Behind the front shell of a 37-pin D-sub plug, this piece encloses two stacked insulators, holds them forward against the plugging force and gives two cable drain wires a place to be soldered. From the front shell's rear face, the insulators fill a D of 56.32 x 9.26 mm, with sides at 10 degrees and 3.05 mm corners, to a depth of 4.24 mm, where their edge is rounded to 0.5 mm; a smaller D of 53.72 x 6.66 mm then carries the pins on to 5.4 mm. The front shell's flange is 69.3 x 12.5 mm, two 3.5 mm eyelets join the pieces 63.5 mm apart, and a locking screw clamps the flanges at each eyelet with 700 N; 2,000 are needed a year, for a dry bay.

The shell has to be thin, conductive and solderable, with a closed rim round an open window. Soft DC01 steel, 0.4 mm thick, is blanked, drawn into a D-shaped cup, pierced and nickel-plated. Soft steel suits the draw, and piercing afterwards keeps the window and holes true.

The cup is 56.42 x 9.36 mm inside, 0.05 mm a side larger than the insulators. Its end turns in as a lip 1.2 mm wide round a 54.02 x 6.96 mm window, which lets the pin block through with 0.15 mm a side. The lip's inner face lies 4.2 mm from the front shell, 0.04 mm less than the insulators' depth, so setting the eyelets nips them and they cannot rattle.

The flange matches its neighbour at 69.3 x 12.5 mm, with 3.55 mm holes for the eyelets to swell into. Its outer edge is brushed to a 0.2 mm round, since a shell this limp would bend in a tumbler.

The model, in build123d:

```python
"""Rear shell. Z points to the rear, and the front shell's rear face lies at z = -0.4."""

from math import radians, tan
from build123d import *

FLANGE, LOCK_PITCH, SHELL_T, SHELL_R = (69.3, 12.5), 63.5, 0.4, 0.5
FLANGE_EDGE, RIM_EDGE = 0.2, 0.1  # the flange's outer edge is brushed round on its open side; RIM_EDGE is only for a shell without a window
NOSE = (55.42, 8.36, 2.6, 10)
BACK_GROW, BACK_L, BACK_LIP = 0.5, 4.2, 1.2  # rear shell
EYELET_D = 3.55


def d_outline(width, height, radius, slope, grow=0.0):
    """The D shape of a connector's face, wide side up."""
    x, y = width / 2 - radius, height / 2 - radius
    lean = 2 * y * tan(radians(slope))
    with BuildSketch() as sketch:
        Polygon((x, y), (-x, y), (lean - x, -y), (x - lean, -y), align=None)
        offset(amount=radius + grow)
    return sketch.sketch


def top_edges(part):
    return part.edges().group_by(Axis.Z)[-1]


def drawn_form(outline, block, depth, t, r, grow, splay=None):
    """One side of a drawn shell: grow is 0 for its inside and t for its outside. The flange's outside is at z = 0; flaps, if any, splay from it."""
    with BuildPart() as form:
        with BuildSketch(Plane.XY.offset(grow - t)):
            Rectangle(block[0], block[1] - 2 * t + 2 * grow * tan(radians(45 - (splay or 0) / 2)))
        extrude(amount=-8, taper=-(splay or 0))
        if splay is not None:
            fillet(top_edges(form).filter_by(Axis.X), r + grow)
        with BuildSketch(Plane.XY.offset(grow - t)):
            add(d_outline(*outline[:4], outline[4] + grow))
        extrude(amount=depth)
        fillet(form.faces().filter_by(Plane.XY).sort_by(Axis.Z)[1].inner_wires()[0].edges(), r + t - grow)
        fillet(top_edges(form), r + grow)
    return form.part


def rear_shell_form(grow):
    return drawn_form((*NOSE, BACK_GROW), (90, 40), BACK_L, SHELL_T, SHELL_R, grow)


form = rear_shell_form
depth = BACK_L
window = d_outline(*NOSE, BACK_GROW - BACK_LIP)

with BuildPart() as shell:
    add(form(SHELL_T))
    add(form(0), mode=Mode.SUBTRACT)
    with BuildSketch(Plane.XY.offset(-SHELL_T)):
        RectangleRounded(*FLANGE, 1)
        with GridLocations(LOCK_PITCH, 0, 2, 1):
            Circle(EYELET_D / 2, mode=Mode.SUBTRACT)
        if window:
            add(window, mode=Mode.SUBTRACT)
    extrude(amount=depth + SHELL_T, mode=Mode.INTERSECT)
    fillet(shell.faces().filter_by(Plane.XY).sort_by(Axis.Z)[1].outer_wire().edges(), FLANGE_EDGE)
    if not window:
        fillet(top_edges(shell), RIM_EDGE)

result = shell.part
```
